An idler gear passes the drive between two equal gears on the side of a robot's wrist. Design the fixed pin it turns on. Both meshes push it the same way, square to the line of the three axes, with 1,600 N together at peak, reversing. The force acts 14 mm above the housing's face.

That face is the datum. The idler holds two ball bearings, 15 × 28 × 7 mm, whose inner rings, with a 1 mm shim between them, occupy 6 to 21 mm. The inner rings are 19 mm outside. The gear itself is 43.5 mm across and starts at 7 mm.

Retaining plates lie on the face 10.5 mm from the pin's axis on one side and 12.5 mm on the other, along the line of axes. Across that line you have 32 mm each way. The aluminium behind the face is 20 mm thick and may be drilled and tapped. On the 12.5 mm side it ends 6.5 mm from the pin's axis, at the bore of a 65 mm ball bearing. That bearing lies flush with the face; its outer ring is fixed in the housing, and its inner ring, 55 mm outside, turns against it. Grease all round; 400 pins a year.

The load tips the pin with 1,600 × 0.014 = 22 N m, always across the line of axes. That is also where there is room. The foot is therefore a bar 60 mm long and 19 mm wide, with its length along the force. It clears the nearer plate by 1 mm. On the other side it reaches 3 mm over the large bearing, but stops 2 mm short of the inner ring.

Two M4 screws hold it, 26 mm from the axis. There their heads lie just outside the 43.5 mm gear that turns above them. An 8 mm spigot, 6 mm long, locates the pin in a reamed hole, which leaves 2.5 mm of aluminium beside the large bearing's bore.

Pin and foot are one piece of C45, turned, with the foot milled to width. The 15 mm seat is ground to slide into the bearings; at its root the load makes about 40 MPa. A collar of 18.8 mm touches only the inner ring. The seat ends at 20.5 mm, 0.5 mm short of the rings, so a washer and an M6 end screw clamp them firmly.

CAD program (FreeCAD, mm):

```python
"""Side idler pin."""

import math
import FreeCAD as App
import Part
from FreeCAD import Vector

SNUG = 0.008  # g6: a pin that is drawn out for service is so much under its bore or bearing
PITCH = {3: 0.5, 4: 0.7, 5: 0.8, 6: 1, 8: 1.25, 10: 1.5, 12: 1.75, 16: 2, 20: 2.5}
CLEAR = {3: 3.4, 4: 4.5, 5: 5.5, 6: 6.6, 8: 9, 10: 11, 12: 13.5, 16: 17.5, 20: 22}
SHAFT_D = 15


def tap_drill(m, depth):
    pitch = PITCH[m]
    return round(m - pitch + 0.01, 1), depth + 2 * pitch


def drill_point(d):
    return d / 2 / math.tan(math.radians(59))


def drill(d, depth, at):
    """A drilled hole with its point, going down from at."""
    bottom = at - Vector(0, 0, depth)
    point = drill_point(d)
    hole = Part.makeCylinder(d / 2, depth, bottom)
    return hole.fuse(Part.makeCone(0, d / 2, point, bottom - Vector(0, 0, point)))


def steps(start, *lands, edge):
    """A stepped profile from lands (diameter, up to z), with its outer corners broken."""
    points = []
    for k, (d, end) in enumerate(lands):
        first, last = (not 0 <= n < len(lands) or d - lands[n][0] > 2 * edge + 0.1 for n in (k - 1, k + 1))
        points += [(d - 2 * edge, start), (d, start + edge)] if first else [(d, start)]
        points += [(d, end - edge), (d - 2 * edge, end)] if last else [(d, end)]
        start = end
    return points


def section(outside):
    points = [(0, outside[0][1]), *outside, (0, outside[-1][1])]
    corners = [Vector(d / 2, 0, z) for d, z in points]
    return Part.Face(Part.makePolygon(corners + corners[:1]))


IDLER_FOOT_D, IDLER_FOOT_W, IDLER_FOOT_T, IDLER_FOOT_SCREWS = 60, 19, 5, [(0, -26), (0, 26)]  # the foot lies along the sum of the two tooth forces
IDLER_COLLAR = 6
SIDE_IDLER_PIN = steps(-6, (8 - SNUG, 0), (IDLER_FOOT_D, IDLER_FOOT_T), (18.8, IDLER_COLLAR), (SHAFT_D - SNUG, 20.5), edge=0.3)

pin = section(SIDE_IDLER_PIN).revolve(Vector(0, 0, 0), Vector(0, 0, 1), 360)
pin = pin.common(Part.makeBox(IDLER_FOOT_W, 100, 100, Vector(-IDLER_FOOT_W / 2, -50, -50)))

# screw holes
for x, y in IDLER_FOOT_SCREWS:
    pin = pin.cut(drill(CLEAR[4], IDLER_FOOT_T + 1, Vector(x, y, IDLER_FOOT_T)))

# end screw
pin = pin.cut(drill(*tap_drill(6, 11), Vector(0, 0, 20.5)))
pin = pin.cut(Part.makeCylinder(6 / 2, 11, Vector(0, 0, 20.5 - 11)))

result = pin.removeSplitter()
Part.show(result)
```
